Top half of a small wind generator's turning housing, with the turbine bolted on. Heights count from the stator's middle plane, angles from one back iron screw.

- Blade carrier: seat at +46.5 mm, 114 mm recess down to +40.5, eight M8 bolts on Ø96
- Bearing: 62 mm outside, from +21 to +37; the fixed shaft ends at +40
- Back iron: 208 mm disc with a 104 mm bore, top at +21.75, eight M4 screws on Ø200
- Lower half: 236.9 mm spigot, top at +1.5; eight M5 screws from below on Ø229, first at 22.5°, tips at +25.5
- Four M5 jacking bolts push up on Ø217, first at 45°, 275 N each
- Loads: turbine weighing 200 N, 300 N sideways 450 mm above the seat, 83 N m braking, 1.1 kN magnet pull on the iron
- Rain, IP54
- At most 270 mm across
- 3,000 a year, plus 3,000 lower halves with the same seats

Wind puts 300 N x 0.45 m = 135 N m into the hub, which must reach the bearing and the rim. The two halves share their seats, so 6,000 castings a year justify one pressure die in A380, with changed core pins.

Eight ribs, 13.5 mm high at the hub and tapering outward, stiffen a face that is 3.25 mm thick after turning. The hub is cored from below, so its top stays closed against rain, and its underside clears the shaft by 2.5 mm. Its blind M8 threads are 16 mm deep, twice the bolt's diameter, because aluminium is weaker than the bolt.

The bearing seat is turned to 61.96 mm, a 0.04 mm press fit. Eight bosses are turned to 208.3 mm to centre the iron, and four of them give the jacking bolts solid metal to push on. The rim screws fill their 12 mm of thread to the top of the lugs, leaving no pocket for water.

The part in FreeCAD (millimetres):

```python
"""Upper shell."""

import math
import FreeCAD as App
import Part
from FreeCAD import Vector

RIM_R, BAND_Z = 121, 16
DISH_R, DISH_Z = 113, 25
HUB_R, HUB_Z = 58, 46.5
REGISTER_R, REGISTER_Z = 57, 40.5  # centres the blade carrier
LUGS, LUG_W, LUG_DRAFT = 8, 17, 4
LUG_TURN = 180 / LUGS
RIB_W, RIB_Z, RIB_R, RIB_SLOPE = 5, 38.5, 97, 17.5
EJECTOR_R, EJECTOR_D = 72, 8.5
WALL, STOCK, DRAFT, CORE_DRAFT = 4, 0.5, 1, 2.5
SPIGOT_R = 118.5
SPIGOT_Z = 1.5
PARTING = -SPIGOT_Z - STOCK
RIM_SCREW_R, RIM_BOSS_D = 114.5, 12
RIM_TAP = 12  # the rim screws come from below and fill their threads, so that no pocket holds rain
JACK_R = 108.5  # M5 x 80 bolts part and close the shells against the magnets' 1.1 kN
JACK_BOSS_D, JACK_Z = 8.6, 10
HUB_WEB, GROOVE_R, GROOVE_W = 3, 32.5, 7
CARRIER_R, CARRIER_BOSS_D, CARRIER_TAP, CARRIER_DRILL = 48, 14, 16, 20  # M8 for the blade arms
TAP_DRILL, CLEAR = {8: 6.8}, {4: 4.5, 5: 5.5}
BEARING_R = 31
SEAT_R, SEAT_Z, BOSS_Z = BEARING_R - 0.02, 37, 19  # the turning rings are tight, the standing ones slide
SEAL_R = 27.5
COIL_H = 9.5
RESIN = 2
STATOR_Z = COIL_H / 2 + RESIN
AIR_GAP = 1.5
MAGNET_T = 8
IRON_IN = 52
IRON_OUT = 104
IRON_T = 5.5
IRON_SCREW_R = 100
LAND_R = IRON_OUT + 0.15
IRON_Z = STATOR_Z + AIR_GAP + MAGNET_T
PAD_Z = IRON_Z + IRON_T
IRON_HEAD_D = 9  # flush, so that rain runs off
AXIS = Vector(0, 0, 1)


def polar(radius, angle):
    """A level vector; the angle is in radians."""
    return Vector(radius * math.cos(angle), radius * math.sin(angle), 0)


def around(shape, turn=0):
    """Eight copies about the axis."""
    return [shape.rotated(Vector(), AXIS, turn + i * 360 / LUGS) for i in range(LUGS)]


def outline(corners):
    """A closed wire; each corner is one point or the three points of an arc."""
    edges = []
    for last, corner in zip(corners[-1:] + corners[:-1], corners):
        if last[-1].distanceToPoint(corner[0]) > 1e-6:
            edges.append(Part.makeLine(last[-1], corner[0]))
        if len(corner) == 3:
            edges.append(Part.Arc(*corner).toShape())
    return Part.Wire(edges)


def rounded(before, corner, after, radius):
    """The three points of the arc that rounds a corner."""
    a, b = (before - corner).normalize(), (after - corner).normalize()
    half = a.getAngle(b) / 2
    centre = corner + (a + b).normalize() * (radius / math.sin(half))
    reach = radius / math.tan(half)
    return [corner + a * reach, centre + (corner - centre).normalize() * radius, corner + b * reach]


def turned(*points):
    """A solid of revolution from (radius, height) corners."""
    wire = Part.makePolygon([Vector(r, 0, z) for r, z in points + points[:1]])
    return Part.Face(wire).revolve(Vector(), AXIS, 360)


def tapped(d, thread, drilled):
    """A tapped hole, down from z = 0."""
    r = TAP_DRILL[d] / 2
    return turned((0, 0), (d / 2, 0), (d / 2, -thread), (r, -thread), (r, -drilled),
                  (0, -drilled - r * math.tan(math.radians(31))))


def drafted(plan, z, height, angle):
    """A level plan drawn upward; a positive angle narrows it.

    The plan lists arcs as (centre, radius, first angle, last angle), with lines between them."""
    wires = []
    for rise in (0, height):
        inset = rise * math.tan(math.radians(angle))
        corners = []
        for centre, radius, first, last in plan:
            r = radius - inset if last > first else radius + inset
            corners.append([centre + polar(r, a) + Vector(0, 0, z + rise) for a in (first, (first + last) / 2, last)])
        wires.append(outline(corners))
    return Part.makeLoft(wires, True, True)


def mirrored(arcs):
    """The arcs on the other side of the x axis, in running order."""
    return [(Vector(c.x, -c.y, 0), r, -last, -first) for c, r, first, last in reversed(arcs)]


def between_lugs(inner, outer, web, bosses=False):
    """The part of a ring that lies between two of the eight webs."""
    turn, r = math.radians(LUG_TURN), 2
    side = turn + math.pi / 2
    near = turn - math.asin((web / 2 + r) / (inner + r))
    if bosses:  # the carrier's bosses stand in the outer corners
        reach = CARRIER_BOSS_D / 2 + r
        away = math.acos(((outer - r) ** 2 + CARRIER_R ** 2 - reach ** 2) / (2 * (outer - r) * CARRIER_R))
        far = turn - away
        first = turn - math.acos(((outer - r) * math.cos(away) - CARRIER_R) / reach)
        last = turn - math.pi + math.asin((web / 2 + r) / reach)
        boss = polar(CARRIER_R, turn)
        half = [(polar(outer - r, far), r, far, first + math.pi),
                (boss, CARRIER_BOSS_D / 2, first, last),
                (boss + polar(reach, last), r, last + math.pi, side)]
    else:
        far = turn - math.asin((web / 2 + r) / (outer - r))
        half = [(polar(outer - r, far), r, far, side)]
    half.append((polar(inner + r, near), r, side, near + math.pi))
    return [(Vector(), outer, -far, far)] + half + [(Vector(), inner, near, -near)] + mirrored(half)


def rib_plan():
    """A slot with a round pad for the ejector."""
    w, r, quarter = RIB_W / 2, 1.5, math.pi / 2
    pad, reach = Vector(EJECTOR_R, 0, 0), EJECTOR_D / 2 + r
    a = math.asin((w + r) / reach)
    half = [(pad + polar(reach, a), r, -quarter, a - math.pi),
            (pad, EJECTOR_D / 2, a, math.pi - a),
            (pad + polar(reach, math.pi - a), r, -a, -quarter)]
    return ([(Vector(RIB_R - w, 0, 0), w, -quarter, quarter)] + half
            + [(Vector(HUB_R - WALL + w, 0, 0), w, quarter, 3 * quarter)] + mirrored(half))


def at_rib_foot(edge):
    """Whether an edge lies where a rib meets the dish or the hub."""
    c = edge.CenterOfMass
    r = math.hypot(c.x, c.y)
    turn = math.degrees(math.atan2(c.y, c.x)) % (2 * LUG_TURN) - LUG_TURN
    on_dish = abs(c.z - DISH_Z) < 0.01 and HUB_R + 2 < r < RIB_R + 1
    on_hub = abs(turn) < 3 and HUB_R - 1 < r < HUB_R + 1.5
    return on_dish or on_hub


def boss_edges(solid, radius, z):
    """The edges above z of the conical bosses that stand at a radius."""
    edges = []
    for f in solid.Faces:
        if isinstance(f.Surface, Part.Cone):
            apex = f.Surface.Apex
            if abs(math.hypot(apex.x, apex.y) - radius) < 0.01:
                edges += [e for e in f.Edges if e.CenterOfMass.z > z]
    return edges


def make_casting():
    """The shell as it leaves the die, but without the cored holes that lead the drills."""
    lean, core = math.tan(math.radians(DRAFT)), math.tan(math.radians(CORE_DRAFT))
    floor, roof, ledge = PAD_Z + STOCK, HUB_Z - WALL, BAND_Z - WALL
    rim, inside, boss = RIM_R + 0.4, RIM_R - 5, BEARING_R + 3

    recess = drafted(between_lugs(DISH_R + 0.5, RIM_R + 10, LUG_W), BAND_Z, DISH_Z, -LUG_DRAFT)
    recess = recess.makeFillet(1.2, [e for e in recess.Edges if e.CenterOfMass.z < BAND_Z + 0.1])

    # cores out the hub
    pocket = drafted(between_lugs(boss + 1.5, HUB_R - WALL, HUB_WEB, True), floor, roof - floor, CORE_DRAFT)
    pocket = pocket.makeFillet(0.9, [e for e in pocket.Edges if e.CenterOfMass.z > roof - 0.1])

    rib = drafted(rib_plan(), DISH_Z, HUB_Z - DISH_Z, 1.5)
    above = Part.makeBox(80, 20, 30, Vector(-20, -10, 0))
    above.Placement = App.Placement(Vector(HUB_R, 0, RIB_Z), App.Rotation(Vector(0, 1, 0), RIB_SLOPE))
    rib = rib.cut(above)

    points = [Vector(r, 0, z) for r, z in (
        (inside, PARTING), (rim + lean * (DISH_Z - PARTING), PARTING), (rim, DISH_Z), (HUB_R + 0.2, DISH_Z),
        (HUB_R - 0.3, HUB_Z + STOCK), (0, HUB_Z + STOCK), (0, roof), (SEAL_R - 0.8, roof),
        (SEAL_R - STOCK, SEAT_Z - STOCK), (BEARING_R - 1, SEAT_Z - STOCK), (BEARING_R - 0.3, BOSS_Z - STOCK),
        (boss, BOSS_Z - STOCK), (boss + 0.3, floor), (HUB_R - 2, floor), (HUB_R, PAD_Z - STOCK),
        (DISH_R - WALL, PAD_Z - STOCK), (DISH_R - WALL + 0.5, ledge), (inside - core * (ledge - PARTING), ledge))]
    section = []
    for before, p, after in zip(points[-1:] + points[:-1], points, points[1:] + points[:1]):
        section.append(rounded(before, p, after, 1) if 0 < p.x < RIM_R and p.z > 0 else [p])
    casting = Part.Face(outline(section)).revolve(Vector(), AXIS, 360)
    casting = casting.cut(around(recess) + around(pocket))

    band = max((f for f in casting.Faces if isinstance(f.Surface, Part.Cone)), key=lambda f: f.Area)
    dish = [f for f in casting.Faces
            if isinstance(f.Surface, Part.Plane) and abs(f.CenterOfMass.z - DISH_Z) < 0.1][0]
    casting = casting.makeFillet(0.9, [e for e in band.Edges + dish.OuterWire.Edges if e.CenterOfMass.z > ledge])

    casting = casting.fuse(around(rib, LUG_TURN)).removeSplitter()
    casting = casting.makeFillet(0.8, [e for e in casting.Edges if at_rib_foot(e)])

    # screw bosses
    screw_boss = Part.makeCone(RIM_BOSS_D / 2, RIM_BOSS_D / 2 + 0.6, floor - PARTING + 1,
                               Vector(RIM_SCREW_R, 0, PARTING))
    casting = casting.fuse(around(screw_boss, LUG_TURN)).removeSplitter()
    casting = casting.makeFillet(0.8, boss_edges(casting, RIM_SCREW_R, 0))

    # jacking bosses
    jack_boss = Part.makeCone(JACK_BOSS_D / 2, JACK_BOSS_D / 2 + 0.6, floor - JACK_Z + 1,
                              Vector(JACK_R - STOCK, 0, JACK_Z))
    casting = casting.fuse(around(jack_boss)).removeSplitter()
    casting = casting.makeFillet(0.8, boss_edges(casting, JACK_R - STOCK, ledge - 0.1))

    # a groove that thins the bearing's shoulder
    return casting.cut(Part.makeTorus(GROOVE_R, GROOVE_W / 2, Vector(0, 0, HUB_Z + 1)))


def make_shell():
    """The cuts that both shells share."""
    under, over, beyond = PARTING - 1, HUB_Z + 1, RIM_R + 2
    shell = make_casting()
    shell = shell.cut(turned(
        (0, SEAT_Z), (SEAT_R, SEAT_Z), (SEAT_R, BOSS_Z + 1), (SEAT_R + 0.4, BOSS_Z),
        (IRON_IN, BOSS_Z), (IRON_IN, PAD_Z), (LAND_R, PAD_Z), (LAND_R, -SPIGOT_Z),
        (RIM_R, -SPIGOT_Z), (RIM_R, REGISTER_Z), (REGISTER_R, REGISTER_Z), (REGISTER_R, HUB_Z - 0.5),
        (REGISTER_R - 0.5, HUB_Z), (0, HUB_Z), (0, over), (beyond, over), (beyond, under), (0, under)))
    carrier_hole = tapped(8, CARRIER_TAP, CARRIER_DRILL).translated(Vector(CARRIER_R, 0, HUB_Z))
    shell = shell.cut(around(carrier_hole, LUG_TURN))
    head = IRON_HEAD_D / 2
    iron_hole = Part.makeCylinder(CLEAR[4] / 2, WALL + 1, Vector(IRON_SCREW_R, 0, DISH_Z - WALL - 1))
    iron_hole = iron_hole.fuse(Part.makeCone(0, head, head, Vector(IRON_SCREW_R, 0, DISH_Z - head)))
    return shell.cut(around(iron_hole))


# its jacking bosses stay solid, for the screws' tips
shell = make_shell()
shell = shell.cut(Part.makeCylinder(SPIGOT_R, 5, Vector(0, 0, SPIGOT_Z - 5)))
clearance = Part.makeCylinder(CLEAR[5] / 2, DISH_Z - RIM_TAP - SPIGOT_Z, Vector(RIM_SCREW_R, 0, SPIGOT_Z))
shell = shell.cut(around(clearance, LUG_TURN))
thread = Part.makeCylinder(5 / 2, HUB_Z, Vector(RIM_SCREW_R, 0, 0))  # M5
shell = shell.cut(around(thread, LUG_TURN))

result = shell
Part.show(result)
```
